Connect a motor's outer magnet ring to the central shaft of a flat robot joint, at up to 1,200 rpm and 10 N m. With heights from the joint's front face, the magnet ring's steel yoke has a 97 mm bore with a 0.3 mm chamfer at its upper end, is 101 mm outside and ends at 33.5 mm. The shaft offers a 7.97 mm hexagon from 22.5 to 29 mm. Stationary coils reach up to 30.5 mm and the back plate begins at 35 mm, with a 20 mm hub that hangs down to 30 mm around the shaft. Below, the gear cage ends at 26 mm and has an 18 mm hole. The rotor should be light, because the joint has to be pushed back by hand. 500 are wanted each year.

Only 4.5 mm lies between coils and back plate, so the bell is a disc 3 mm thick, with 1 mm below it and 0.5 mm above. In the middle it drops into a cup with a 22 mm bore, which passes round the plate's hanging hub with 1 mm to spare. Its own 16 mm hub reaches down into the cage's hole.

A broached hexagon of 8.02 mm, 6.5 mm long, takes the torque from the shaft; retaining compound fills the play. At the rim, the yoke is bonded on a short seat under a 1 mm lip. The chamfers of bell and yoke leave 1.3 mm of the seat to the bond, which sees 10,000 / (2π x 48.5² x 1.3) = 0.5 MPa, so a short seat is enough.

The bell is 7075 for low inertia, with hub bore and yoke seat turned in one chucking to keep the air gap even. Six 18 mm holes remove another 13 g from the disc and leave 12 mm between them.

The model, in CadQuery:

```python
"""Rotor bell."""

import math
import cadquery as cq

BOND = 0.025  # a side, for retaining compound
YOKE_BORE_R, YOKE_R, YOKE_TOP, BELL_FOOT, BELL_TOP = 48.5, 50.5, 33.5, 31.5, 34.5
HEX = 8
HEX_FOOT = 22.5
HEX_TOP = 29
ROTOR_BELL = [
    (HEX / 2, HEX_FOOT), (8, HEX_FOOT, 0.4), (8, HEX_TOP - 2), (14, HEX_TOP - 2, 0.5), (14, BELL_FOOT), (YOKE_BORE_R - BOND, BELL_FOOT, 0.4),
    (YOKE_BORE_R - BOND, YOKE_TOP), (YOKE_R, YOKE_TOP), (YOKE_R, BELL_TOP, 0.2), (11, BELL_TOP, 0.4), (11, HEX_TOP), (HEX / 2, HEX_TOP)]


def corners(outline):
    """The outline's points, with each chamfer laid in."""
    points = []
    for k, (r, z, *chamfer_size) in enumerate(outline):
        if not chamfer_size:
            points.append((r, z))
            continue
        for r1, z1, *_ in (outline[k - 1], outline[(k + 1) % len(outline)]):
            share = chamfer_size[0] / math.hypot(r1 - r, z1 - z)
            points.append((r + (r1 - r) * share, z + (z1 - z) * share))
    return points


result = (
    cq.Workplane("XZ")
    .polyline(corners(ROTOR_BELL))
    .close()
    .revolve(360, (0, 0, 0), (0, 1, 0))
    .copyWorkplane(cq.Workplane("XY", origin=(0, 0, HEX_FOOT)))
    .polygon(6, (HEX + 0.02) / math.cos(math.radians(30)))
    .cutBlind(HEX_TOP - HEX_FOOT)
    .copyWorkplane(cq.Workplane("XY", origin=(0, 0, BELL_TOP)))
    .polarArray(30, 0, 360, 6)
    .hole(18, BELL_TOP - BELL_FOOT)
)
```
